Two of these uprights carry the shelves of a test-tube rack that is lowered into a glass vacuum chamber. Heights are from the upright's foot.

- Foot: stands on a plastic plate 9.5 mm thick, whose underside must stay flush.
- Shelves slide on from above through 9.8 mm holes. Undersides and thicknesses: 25.5 (7.94), 51.5 (7.94), 94.5 (9.525) and 134.5 (7.94). The user chooses between the two lower places.
- Each shelf is held below and above by a removable clip, 4 mm thick, 7.5 mm bore, with a 6.9 mm gap between its jaws. Sheet may come up to 0.9 mm over its nominal thickness.
- Ceiling: 152 mm.
- Load: up to 15 N when the loaded rack is lifted, shared by two uprights.
- Solvent splashes; 2,000 a year.

Eight clip places on a plain rod make this a turned part. I use PP rod of 9.525 mm, which slides in the 9.8 mm holes and stands solvents. It is 149.5 mm long, 2.5 under the ceiling.

Each groove has a 7.5 mm floor to suit the clip's bore, and is 4.8 mm wide for a 4 mm clip. The lower clip's top comes level with the shelf's underside. The upper groove starts 0.15 mm above the shelf, and its clip can ride up another 0.8. So sheet up to 0.95 mm over its nominal thickness still fits. The lift is light: 7.5 N over the 44 mm² left at a groove is 0.2 MPa.

The foot is tapped M4, 12.5 deep, for a countersunk screw from under the plate. With its head sunk 0.5 mm into the plate's underside, an M4 x 20 reaches 11 mm in, 2.75 diameters, which suits a thread in plastic. The rod is slender, so it is grooved from each end. A 0.5 mm chamfer on top helps the shelves on.

The part in build123d (millimetres):

```python
"""Post."""

from math import radians, tan
from build123d import *

EDGE = 0.5  # chamfer on turned and moulded ends
RELIEF_W = 1.6  # groove at the end of a turned thread
SHELF_T = 7.94
GUIDE_T, GUIDE_HOLES = 3.175, (16.8, 13.5, 10.5)  # for tubes of 16, 12 to 13 and 10; shelves with smaller holes are taken off the stack
POST_D = 9.525
POST_L = 149.5
POST_THREAD, POST_PITCH, POST_TAP, POST_DRILL = 4, 0.7, 12.5, 14.5  # M4
CLIP_T = 4
DIMPLE_LEVEL, GUIDE_LEVEL = 51.5, 94.5  # undersides, from the foot of the posts
LOW_LEVEL, HANDLE_LEVEL = 25.5, 134.5  # the dimple shelf under 100 mm tubes; the handle, above the tubes' mouths
LEVELS = [(LOW_LEVEL, SHELF_T), (DIMPLE_LEVEL, SHELF_T), (GUIDE_LEVEL, len(GUIDE_HOLES) * GUIDE_T), (HANDLE_LEVEL, SHELF_T)]
GROOVE_D, GROOVE_W, SHELF_PLAY = 7.5, 4.8, 0.15  # a groove under and over each level, with room for the clip to ride up on thick sheet
GROOVE_ZS = [z for level, thickness in LEVELS for z in (level - CLIP_T, level + thickness + SHELF_PLAY)]
POINT = 118  # drill point
UP = (Align.CENTER, Align.CENTER, Align.MIN)


def section(*points):
    """Half section of a round piece, from (diameter, z) points."""
    with BuildSketch(Plane.XZ) as half:
        with BuildLine():
            Polyline([(d / 2, z) for d, z in points], close=True)
        make_face()
    return half.sketch.face()


def point_depth(d, angle=POINT):
    return d / 2 / tan(radians(angle / 2))


def drilled(d, depth):
    """A blind hole down from z = 0, with the drill's point."""
    with BuildPart() as hole:
        revolve(section((0, 0), (d, 0), (d, -depth), (0, -depth - point_depth(d))), Axis.Z)
    return hole.part


def groove(d, z, width=RELIEF_W):
    """What a grooving tool takes, down to diameter d, from z upward."""
    return section((d, z), (2 * d, z), (2 * d, z + width), (d, z + width))


with BuildPart() as post:
    Cylinder(POST_D / 2, POST_L, align=UP)
    chamfer(post.edges().group_by(Axis.Z)[-1], EDGE)
    Cylinder(POST_THREAD / 2, POST_TAP, align=UP, mode=Mode.SUBTRACT)
    add(drilled(POST_THREAD - POST_PITCH, POST_DRILL), rotation=(180, 0, 0), mode=Mode.SUBTRACT)
    revolve([groove(GROOVE_D, z, GROOVE_W) for z in GROOVE_ZS], Axis.Z, mode=Mode.SUBTRACT)

result = post.part
```
